Inside a robot, switchgear on a standard 35 mm rail needs a shelf between the two side walls.

- Rail: 310 mm long, across the robot, with screw holes for M4 220 mm apart. With its devices it weighs 2 kg.
- Walls: inner faces 322 mm apart.
- Support: four steel ledges on the walls, each 30 mm wide with an M4 thread. The threads form a rectangle 290 mm across by 96 mm along, centred on the shelf.
- Four threaded posts for a second shelf stand above the same threads and screw down into them.
- The devices are up to 96 mm long, and fingers and wires need space at both ends.
- Cables pass 14 mm below the ledges' top faces.
- The welded walls may be out of place by 0.5 mm.
- Vibration from driving; indoor use.
- 60 a year.

The shelf spans 290 mm between its threads, and stiffness is what matters. A flat 2 mm sheet, 140 mm wide, would sag about 1 mm under 20 N and shake with the floor. With its two long edges folded down it is about 35 times as stiff, and the sag falls to about 0.03 mm. The lips reach 13 mm below the ledges' top faces, as deep as the cables at 14 mm allow.

Sheet of 5052, laser-cut and folded twice, needs no tooling. At 318 mm long it leaves 2 mm to each wall, so it can be lowered in. The 140 mm width leaves 22 mm at each end of the longest device.

The four corner holes are 5.5 mm for M4, which takes up the weld's error. The posts' studs pass through them into the ledges, so the upper shelf's weight goes straight down. Two 5.4 mm holes take pressed-in nuts for the rail, as nobody can hold a loose nut under there.

CAD program (FreeCAD, mm):

```python
"""Power tray."""

import FreeCAD as App
import Part
from FreeCAD import Vector

SKIN = 2  # aluminium sheet of covers and trays, and its bend radius
WALL_X = 161
LUG_HOLE = 16
TRAY_LUG_Y = (103, 199)
TRAY_X = 159
TRAY_W = 140
TRAY_LIP = 14
TRAY_Y = -sum(TRAY_LUG_Y) / 2
TRAY_HOLES = [(x * (WALL_X - LUG_HOLE), -y - TRAY_Y) for x in (-1, 1) for y in TRAY_LUG_Y]
RAIL_SCREW_X = 110
WIDE_CLEARANCE = {4: 5.5, 5: 6, 6: 7}  # where a piece meets the welded chassis, and in thick laser-cut plate
CLINCH = {4: (7.9, 2, 5.4), 6: (11, 4, 8.7)}  # body, height, shank
BOTH = (1, -1)

length = 2 * TRAY_X
width = TRAY_W
lip = -TRAY_LIP
holes = [(TRAY_HOLES, WIDE_CLEARANCE[4]), ([(x * RAIL_SCREW_X, 0) for x in BOTH], CLINCH[4][2])]

y, z = width / 2, SKIN / 2 + lip
section = [
    (-y, z), (-y, SKIN), (y, SKIN), (y, z),
    (y - SKIN, z), (y - SKIN, 0), (-y + SKIN, 0), (-y + SKIN, z),
]
points = [Vector(-length / 2, a, b) for a, b in section]
tray = Part.Face(Part.makePolygon(points + points[:1])).extrude(Vector(length, 0, 0))

# bends: the outside first, then the inside
for height, radius in ((SKIN, 2 * SKIN), (0, SKIN)):
    edges = [
        e for e in tray.Edges
        if e.BoundBox.XLength > length - 0.01 and abs(e.CenterOfMass.z - height) < 0.01
        and abs(e.CenterOfMass.y) > y - SKIN - 0.01
    ]
    tray = tray.makeFillet(radius, edges)

for places, d in holes:
    for px, py in places:
        tray = tray.cut(Part.makeCylinder(d / 2, 3 * SKIN, Vector(px, py, -SKIN)))

result = tray
Part.show(result)
```
